Each side of a forklift's sensor gantry needs an outer wall that covers post and control box and carries a stop button; 800 a year. From the button's axis (x forward, z up, mm), the truck's flank ends at z −228 and a sensor beam begins at z 765. Behind the wall stand an 80 deep post, its axis leaning from x 60 at the bottom to x 82 at z 140, a control box from z 140 to 585 that reaches from about x −31 to 184, and a 100 deep post above it, centred at x 72. The button has a 22 mm thread, and its rear housing, 80 across, is held by M4 screws at z ±27; a light strip is centred at (68, 365) with M4 screws 155 above and below and an 11 mm gland, and a door strut's 6 mm pin at (8, 503) pushes with 200 N.

Post, box and upper post have different depths, and one flat plate can follow all three. I cut it from 5 mm S235 by laser; it is welded on, and no fold is needed.

Five millimetres gives an M4 screw seven turns of thread, so button housing and light strip screw straight into the plate.

The button sits behind the leaning post, where the plate would otherwise end. There the outline swells into an 82 mm disc, which backs the 80 mm housing all round. A 22.3 mm hole takes the button.

The strip gets a 12 mm hole for its gland, and the strut's pin passes through a 6.6 mm hole. The plate stops 0.6 mm short of the beam and 1 mm above the flank, so it touches neither. At the foot the front edge flares forward in a curve of 30 mm radius to meet the flank.

CAD program (FreeCAD, mm):

```python
"""Cheek, drawn flat: x is forward, y is up (the brief's z), and z runs through the plate. The button's axis is at (-1344, 1325)."""

import math

import FreeCAD as App
import Part
from FreeCAD import Vector

HANDS = (-1, 1)  # below and above the light strip's middle
CLEAR = {3: 3.4, 4: 4.5, 5: 5.5, 6: 6.6, 8: 9, 10: 11, 12: 13.5, 14: 15.5, 16: 17.5, 20: 22}
LEAD_D = 12
SEAM = 0.6  # between panels that lie flush
SKIN = 5
SKIN_TOP, POST_REAR = 1097, -1337
UPPER_POST_X, UPPER_DEEP = -1272, 100
POST_FRONT = UPPER_POST_X + UPPER_DEEP / 2
BOX_FRONT = -1160
BUTTON_HOLE = 22.3
GAS_SPRING_PIN = (-1336, 1828)
STRIP_X = -1276
STRIP_Z = 1690
STRIP_SCREW = 155
POD_AT = (-1344, 1325)
POD_R = 40
POD_SCREWS = [(0, -27), (0, 27)]
BEAM_LOW = 2090
CHEEK_OUTLINE = [(POST_REAR, SKIN_TOP + 1), (-1150, SKIN_TOP + 1), (-1150, SKIN_TOP + 3), (-1188, SKIN_TOP + 10, 30), (-1194, 1200, 200), (POST_FRONT, 1460, 10), (BOX_FRONT + 2, 1482, 8), (BOX_FRONT + 2, 1886, 8),
                 (POST_FRONT, 1915, 5), (POST_FRONT, BEAM_LOW - SEAM), (-1325, BEAM_LOW - SEAM), (-1325, 1914, 5), (-1358, 1896, 5),
                 (-1377, 1540, 10), (POST_REAR, 1460, 10), (POST_REAR, 1385, 40), (POD_AT[0] - 28, POD_AT[1] + 28), (POD_AT[0] - 28, POD_AT[1] - 28), (POST_REAR, 1265, 40)]


def profile(points):
    """A polygon; a third number rounds that corner."""
    corners = [Vector(p[0], p[1], 0) for p in points]
    edges = []
    starts, ends = [], []
    for i, (u, v, *radius) in enumerate(points):
        corner = corners[i]
        if not radius:
            starts.append(corner)
            ends.append(corner)
            continue
        r = radius[0]
        back = (corners[i - 1] - corner).normalize()
        ahead = (corners[(i + 1) % len(corners)] - corner).normalize()
        half = back.getAngle(ahead) / 2
        reach = r / math.tan(half)
        middle = corner + (back + ahead).normalize() * (r / math.sin(half) - r)
        starts.append(corner + back * reach)
        ends.append(corner + ahead * reach)
        edges.append((i, Part.Arc(starts[i], middle, ends[i]).toShape()))
    arcs = dict(edges)
    outline = []
    for i in range(len(points)):
        if i in arcs:
            outline.append(arcs[i])
        outline.append(Part.LineSegment(ends[i], starts[(i + 1) % len(points)]).toShape())
    return Part.Face(Part.Wire(outline))


def cylinders(points, d, height):
    """Cylinders that stand on the plane."""
    return [Part.makeCylinder(d / 2, height, Vector(u, v, 0)) for u, v in points]


cheek = profile(CHEEK_OUTLINE).extrude(Vector(0, 0, SKIN))
cheek = cheek.multiFuse(cylinders([POD_AT], 2 * POD_R + 2, SKIN)).removeSplitter()

holes = cylinders([POD_AT], BUTTON_HOLE, SKIN)
holes += cylinders([(POD_AT[0] + u, POD_AT[1] + v) for u, v in POD_SCREWS], 4, SKIN)
holes += cylinders([(STRIP_X, STRIP_Z + s * STRIP_SCREW) for s in HANDS], 4, SKIN)
holes += cylinders([(STRIP_X, STRIP_Z)], LEAD_D, SKIN)
holes += cylinders([GAS_SPRING_PIN], CLEAR[6], SKIN)

result = cheek.cut(holes)
Part.show(result)
```
